A beating rubber tube drives this pool cleaner. Design the housing round it, which hangs from the hose's swivel tube and turns with it. Stations are along the axis.

The body's bore round it widens from 49.8 mm at station 43 to 51.9 mm at 157. The rubber is 42.6 mm wide at station 107. An inlet plate closes the lower end at station 47.5; its two clips catch 11 mm higher, at radius 23.3.

The swivel tube starts at station 159.5 with a 44.6 mm bore. Two windows in it, 8.6 mm wide, span stations 163.4 to 168.1. Higher up, a 38 x 2 O-ring must seal in its 41.9 mm bore, from 173.5 to 176.3. Above that the bore steps in to 39.2 mm, up to station 178.5. A loose washer with a 49.4 mm hole, at 157.2 to 158.7, should stay with this assembly.

An inner tube, 26.6 mm across, has a 29.8 mm collar that must stop at station 163, with water free to pass round it. Suction inside reaches 0.3 bar. 30,000 a year.

The load is light: 0.3 bar on a radius of 24.6 mm and a wall of 1.5 mm gives 0.5 MPa. Suction would sooner buckle the wall, but with a modulus of 1,300 MPa even a long tube of this section, without help from its ends, stands about 0.95 bar. Polypropylene stands chlorine and flexes well in snaps, so the sleeve is injection moulded in it, with two slides round the outside.

The neck enters the swivel tube and snaps in with two barbs, 8 mm wide, that stand 0.5 mm into the windows. The O-ring's seat lies beyond the barbs, so the windows are outside the seal. The seat is 38.8 mm across and squeezes the ring by about 22 per cent.

A rim of 50.8 mm below the washer is wider than its hole, and keeps it on the cartridge.

Six ribs inside the neck guide the inner tube. Each steps inward at station 163 and stops the collar there, and suction reaches the rubber between them. Near the lower end a shallow groove takes the plate's clips; it is under 0.4 mm deep, so it strips off the core.

The part in CadQuery (millimetres):

```python
"""Cartridge sleeve. Its lower end, at station 47.5, is at z = 0, and z runs up the axis."""

import math
import cadquery as cq

draft = 0.6
seat = 43
socket_r = 27.2  # takes the nut's skirt and the swivel's washers
collar_top = 185
nut_skirt = 21
nut_bore_r = 24.8
end_play = 0.8  # the six short sizes that set it stray by 0.5 together, and at 2 the cleaner stalls
washer_r, washer_t, tube_flange_t = (nut_bore_r - 0.1, socket_r - 0.25), 1.5, 3
tube_flange = collar_top - nut_skirt - washer_t - tube_flange_t
ledge = tube_flange - end_play - washer_t
cup_r = (22.3, nut_bore_r - 0.3)
inlet = 21
diaphragm_length = 140
plate_t = 2
seat_gap = 2.5
clip_z = 11
clip_catch = 0.35
sleeve_foot, sleeve_top, sleeve_r, sleeve_wall = seat + seat_gap + plate_t, 178, 24.6, 1.5
barb_w, barb_span, barb_catch = 8, (163.5, 168), 0.5  # the two barbs of the sleeve
inner_r = 13.3
inner_collar_r, inner_stop = 14.9, inlet + diaphragm_length + 2
gland_r, gland_span = (19.4, 20.95), (173.5, 176.3)


def taper(depth):
    return depth * math.tan(math.radians(draft))


def turned(points):
    """A ring turned about z, from corners of radius and station."""
    profile = [(r, s - sleeve_foot) for r, s in points]
    return cq.Workplane("XZ").polyline(profile).close().revolve(360, (0, 0, 0), (0, 1, 0))


def rib_sections(*rows):
    """Sections of a radial rib or slot, from rows of height, inner and outer radius, and half thickness."""
    return [cq.Wire.makePolygon([cq.Vector(r0, -t, z), cq.Vector(r1, -t, z), cq.Vector(r1, t, z), cq.Vector(r0, t, z)], close=True) for z, r0, r1, t in rows]


bore_r, neck, groove = sleeve_r - sleeve_wall, cup_r[0] - 0.25, sleeve_foot + clip_z
groove_r, shoulder = bore_r - taper(clip_z), ledge - 1.5
# A rim under the lower washer keeps that on the cartridge; the O-ring sits on the neck's end
skin = [(sleeve_r, sleeve_foot), (sleeve_r - 1.05, shoulder - 3), (washer_r[0] + 0.7, shoulder - 0.8), (washer_r[0] + 0.7, shoulder + 0.3), (washer_r[0] - 0.4, shoulder + 0.4), (washer_r[0] - 0.4, tube_flange), (neck, tube_flange),
        (neck, gland_span[0] - 4.5), (gland_r[1] - 0.15, gland_span[0] - 1.5), (gland_r[1] - 0.2, gland_span[0]), (gland_r[0] + 0.02, gland_span[0]), (gland_r[0] - 0.02, sleeve_top - 0.6), (gland_r[0] - 0.4, sleeve_top)]
room = [(gland_r[0] - 1.8, sleeve_top), (gland_r[0] - 1.7, gland_span[0] - 1.5), (neck - 1.8, gland_span[0] - 5), (neck - 1.7, tube_flange - 1.5), (bore_r - 1.05, shoulder - 0.5),
        (groove_r - 0.02, groove + 1.5), (groove_r + clip_catch + 0.03, groove + 0.4), (groove_r + clip_catch + 0.03, groove - 0.3), (groove_r, groove - 0.7), (bore_r, sleeve_foot + 0.4), (bore_r + 0.3, sleeve_foot)]
barbs = turned([(neck - 1, barb_span[0]), (cup_r[0] + barb_catch, barb_span[0]), (cup_r[0] + barb_catch, barb_span[0] + 0.8), (neck - 0.05, barb_span[1]), (neck - 1, barb_span[1])])
barbs = barbs.intersect(cq.Workplane().box(barb_w, 60, 2 * sleeve_top))
sleeve = turned(skin + room).union(barbs)
# Six ribs lead the inner tube in and stop its collar; between them suction reaches the room round the diaphragm
rows = [(tube_flange - 1.5, neck - 1.6, neck - 0.9, 0.6), (inner_stop, inner_collar_r + 0.4, neck - 0.9, 0.65)], [(inner_stop, inner_r + 0.4, neck - 0.9, 0.65), (gland_span[0] - 3.5, inner_r + 0.3, neck - 1.6, 0.72), (gland_span[0] - 0.5, inner_r + 0.27, gland_r[0] - 0.9, 0.75), (sleeve_top, inner_r + 0.22, gland_r[0] - 0.9, 0.8)]
for angle in range(0, 360, 60):
    for run in rows:
        rib = cq.Solid.makeLoft(rib_sections(*[(s - sleeve_foot, *rest) for s, *rest in run]), True)
        sleeve = sleeve.union(cq.Workplane(obj=rib).rotate((0, 0, 0), (0, 0, 1), angle))

result = sleeve
```
